- Pushes 1.75 mm plastic filament into a 3D printer's hot nozzle, with up to 50 N at 25 mm/s.
- Sits on a stepper shaft: 5 mm, 20 long from the motor's face, with a flat 2 mm off the axis from 3 out to the end. Torque 0.2 N m running, 0.4 at standstill.
- The filament passes at right angles to the shaft, 12 from the motor's face, its middle 4.3 from the shaft's axis.
- A ball bearing, 16 across and 5 wide, presses it against the wheel from the far side with 49 N.
- Housing bore: 12 across, to 24 from the motor's face.
- Must not slip, and must outlast many spools of abrasive, coloured plastic.
- One per printer, 30,000 a year.

Root diameter settles the push: at 7 mm, 0.2 N m gives 0.2 / 0.0035 = 57 N, just above the 50 asked. It also puts the root 0.8 from the filament's middle, so the teeth bite about 0.08 into a 0.875 radius.

The groove is concave with a 1 mm radius. It centres the filament and wraps teeth round it, where a flat knurl would touch along one line. The rim is 8 across.

The set screw needs more wall than that, so a 10 mm hub starts 3.4 from the filament's plane, clear of the bearing's side at 2.5. It gives the M3 thread about 2.5 mm, and the screw meets the flat 18.2 from the motor.

Stainless 303 turns freely and wears far better than brass. The teeth are rolled while the wheel is still solid, because only 0.7 mm of wall remains under them after the 5.02 bore is reamed.

A smooth groove would slip: at a friction of about 0.3, the bearing's 49 N hold only 15 N of the 50 asked. So 36 straight teeth stand round the groove, 0.6 apart and 0.3 deep, with their tips on its 1 mm radius. Their flanks rise at about 45 degrees, and to climb them against the bearing the filament would need about 49 x (1 + 0.3) / (1 - 0.3) = 91 N.

CAD program (CadQuery, mm):

```python
"""Drive wheel. From the filament's plane, 12 from the motor's face; z points away from the motor."""

import cadquery as cq

M3 = 3
SHAFT_D = 5
WHEEL_HUB = 10
WHEEL_SPAN = (-5, 9)
WHEEL_SCREW_Y = 6.2
WHEEL_D, WHEEL_LAND, WHEEL_GROOVE_R = 7, 8, 1  # root and rim of the toothed groove, and its radius, all at the teeth's tips
WHEEL_TEETH, TOOTH_H = 36, 0.3

# between two teeth: a disc with a 90 degree edge, which follows the groove's radius
gap = (
    cq.Workplane("XY")
    .polyline([
        (0, -TOOTH_H),
        (WHEEL_GROOVE_R, -TOOTH_H),
        (WHEEL_GROOVE_R + TOOTH_H, 0),
        (WHEEL_GROOVE_R, TOOTH_H),
        (0, TOOTH_H),
    ])
    .close()
    .revolve(360, (0, 0, 0), (0, 1, 0))
)
gaps = (
    cq.Workplane("XY")
    .polarArray(WHEEL_D / 2 + WHEEL_GROOVE_R, 0, 360, WHEEL_TEETH)
    .eachpoint(lambda loc: gap.val().moved(loc))
)

groove = (
    cq.Workplane("XZ")
    .moveTo(WHEEL_D / 2 + WHEEL_GROOVE_R, 0)
    .circle(WHEEL_GROOVE_R)
    .revolve(360, (0, 0, 0), (0, 1, 0))
)
hub = (
    cq.Workplane("XY", origin=(0, 0, WHEEL_SPAN[1]))
    .circle(WHEEL_HUB / 2)
    .extrude(-2 * (WHEEL_SPAN[1] - WHEEL_SCREW_Y))
)
screw = cq.Workplane("YZ", origin=(0, 0, WHEEL_SCREW_Y)).circle(M3 / 2).extrude(WHEEL_HUB)

wheel = (
    cq.Workplane("XY", origin=(0, 0, WHEEL_SPAN[0]))
    .circle(WHEEL_LAND / 2)
    .extrude(WHEEL_SPAN[1] - WHEEL_SPAN[0])
    .cut(groove)
    .cut(gaps)
    .union(hub)
    .faces(">Z").workplane().hole(SHAFT_D + 0.02)
    .faces("<Z").edges(cq.selectors.RadiusNthSelector(0)).chamfer(0.3)
    .cut(screw)
)

result = wheel
```
